- Carries and turns a robot's forearm, while a 51 mm cable sleeve, four 6 mm leads and their plastic liner pass through it.
- Stations along the axis, in mm from the rear seal's back face: lip seal 80 x 100 x 10 at 0 to 10; drive pinion's teeth at 13 to 29; crossed roller bearing 90 x 130 x 16 at 34 to 50; hardened collar, 90 mm bore, at 50 to 66; forearm flange from 66, with a 90 mm seat 3 mm deep.
- The flange must clamp collar and bearing ring.
- Pinion: module 1.5, 40 teeth, axis 88.5 mm away. The housing's bore round the gear is 123 mm.
- Loads: 70 N·m of torque; bending up to 1,030 N·m, the elbow drive's peak.
- Greased; 400 a year.

I make gear, bearing seat and seal track one piece, so no joint between them can add play to the forearm's roll. The centre distance calls for 78 teeth, 120 mm over the tips. That leaves 1.5 mm in the housing, and the teeth are 14 mm wide.

The bore is 68 mm, for the liner and the leads round the sleeve. In front the wall is then 11 mm, enough for twelve M5 threads and a 5 mm dowel at 39.5 mm radius. Ignoring the threads, bending gives 1,030,000 / 48,200 = 21 MPa there, so the bore sets the size, not strength.

A 102 mm shoulder backs the bearing. The front end stops 0.2 mm short of the bottom of the flange's seat, so the screws clamp collar and bearing ring against that shoulder instead of bottoming.

The shaft is turned from 16MnCr5 tube, hobbed, and case-hardened short of the threads, which would turn brittle. The seats are ground next. Last, the teeth are lapped with the pinion's, because hardening can warp them by more than the pair's 0.02 mm backlash, and the two gears stay together.

The rear end is pushed through its lip seal, so it has a smooth chamfer 4 mm long at 30° to the axis, down to 75.4 mm. A 0.5 mm chamfer at 45° would leave it 79 mm across, and the free lip, commonly 1 to 2 mm smaller than the 80 mm track, could catch there and fold or tear. The long chamfer ends 2 mm past the seal's back face, well short of where the lip runs.

CAD program (CadQuery, mm):

```python
"""Hollow shaft of J4, the forearm's roll axis. z runs along it toward the flange; the rear seal's back face, from which the brief counts, lies at z = 147."""

import math
import cadquery as cq

LEAD_IN = 0.5
SLIP = 0.04
CLAMP_GAP = 0.2  # the shaft's front end stops so far short of the bottom of the flange's seat
SET_BACKLASH = 0.02
DRILL_POINT = 140
PITCH = {3: 0.5, 4: 0.7, 5: 0.8, 6: 1, 8: 1.25, 10: 1.5, 12: 1.75, 16: 2}


def spot(radius, angle):
    return radius * math.cos(math.radians(angle)), radius * math.sin(math.radians(angle))


def polar(radius, count, start=0):
    return [spot(radius, start + k * 360 / count) for k in range(count)]


def involute_gear(plane, module, teeth, backlash):
    """A spur gear of 20 degrees pressure angle, with a tooth on +x; it takes half of the pair's backlash."""
    pitch, base = module * teeth / 2, module * teeth / 2 * math.cos(math.radians(20))
    tip, root = pitch + module, pitch - 1.25 * module
    unrolled = lambda r: math.sqrt((r / base) ** 2 - 1) - math.acos(base / r)
    half = lambda r: math.degrees((math.pi - backlash / module) / 2 / teeth + unrolled(pitch) - unrolled(r))
    foot, step = max(base, root + 0.3 * module), 360 / teeth
    heel = half(foot) + math.degrees(0.12 * module / root)
    path = plane.moveTo(*spot(root, -heel))
    for k in range(teeth):
        rising, falling = ([spot(r, k * step + side * half(r)) for r in (foot, (foot + tip) / 2, tip)] for side in (-1, 1))
        after, following = spot(root, k * step + heel), spot(root, (k + 1) * step - heel)
        path = (
            path.lineTo(*rising[0])
            .threePointArc(rising[1], rising[2])
            .lineTo(*falling[2])
            .threePointArc(falling[1], falling[0])
            .lineTo(*after)
        )
        if k < teeth - 1:
            path = path.lineTo(*following)
    return path.close()


def turned(points):
    """The half section through points (radius, height), turned about z."""
    return cq.Workplane("XZ").polyline(points).close().revolve(360, (0, 0, 0), (0, 1, 0))


def holes(z, points, d, depth, drill, drill_depth):
    """Drilled holes that open upward at z, tapped or reamed to d down to depth."""
    point_depth = drill_depth + drill / 2 / math.tan(math.radians(DRILL_POINT / 2))
    cutter = turned([(0, -point_depth), (drill / 2, -drill_depth), (drill / 2, -depth), (d / 2, -depth), (d / 2, 0), (0, 0)]).val()
    return (
        cq.Workplane("XY", origin=(0, 0, z))
        .pushPoints(points)
        .eachpoint(lambda place: cutter.moved(place), useLocalCoordinates=True)
    )


J4_BEARING = (90, 130, 16)
J4_REAR_SEAL = (80, 100, 10)
J4_MODULE = 1.5
J4_GEAR_TEETH = 78
J4_SHAFT_START = 145
J4_GEAR_START, J4_GEAR_END = 161, 175
J4_BEARING_START, J4_FLANGE_START = 181, 213
J4_BEARING_END, J4_SHAFT_END = J4_BEARING_START + J4_BEARING[2], J4_FLANGE_START + 3 - CLAMP_GAP
J4_SHAFT_BORE = 68
SEAL_LEAD_IN, SEAL_END = 4, 75.4  # the smooth chamfer that opens the rear seal's lip: its length, and the diameter that it leaves at the shaft's end

seal, bearing, bore = J4_REAR_SEAL[0] / 2, J4_BEARING[0] / 2, J4_SHAFT_BORE / 2
blank = J4_MODULE * (J4_GEAR_TEETH + 2) / 2
shoulder = 102 / 2
front = bearing - SLIP / 2

shaft = turned([
    (SEAL_END / 2, J4_SHAFT_START),
    (seal, J4_SHAFT_START + SEAL_LEAD_IN),
    (seal, J4_GEAR_START),
    (blank - LEAD_IN, J4_GEAR_START),
    (blank, J4_GEAR_START + LEAD_IN),
    (blank, J4_GEAR_END - LEAD_IN),
    (blank - LEAD_IN, J4_GEAR_END),
    (shoulder, J4_GEAR_END),
    (shoulder, J4_BEARING_START - LEAD_IN),
    (shoulder - LEAD_IN, J4_BEARING_START),
    (bearing, J4_BEARING_START),
    (bearing, J4_BEARING_END),
    (front, J4_BEARING_END),
    (front, J4_SHAFT_END - LEAD_IN),
    (front - LEAD_IN, J4_SHAFT_END),
    (bore + LEAD_IN, J4_SHAFT_END),
    (bore, J4_SHAFT_END - LEAD_IN),
    (bore, J4_SHAFT_START + LEAD_IN),
    (bore + LEAD_IN, J4_SHAFT_START),
])

# tooth gaps
gaps = involute_gear(
    cq.Workplane("XY", origin=(0, 0, J4_GEAR_START - 1)).circle(J4_MODULE * (J4_GEAR_TEETH + 6) / 2),
    J4_MODULE, J4_GEAR_TEETH, SET_BACKLASH,
).extrude(J4_GEAR_END - J4_GEAR_START + 2)
shaft = shaft.cut(gaps)

# flange threads
shaft = shaft.cut(holes(J4_SHAFT_END, polar(39.5, 12, 15), 5, 11, 4.2, 11 + 2 * PITCH[5]))

# dowel hole
shaft = shaft.cut(holes(J4_SHAFT_END, [(39.5, 0)], 5, 6, 4.8, 7))

result = shaft
```
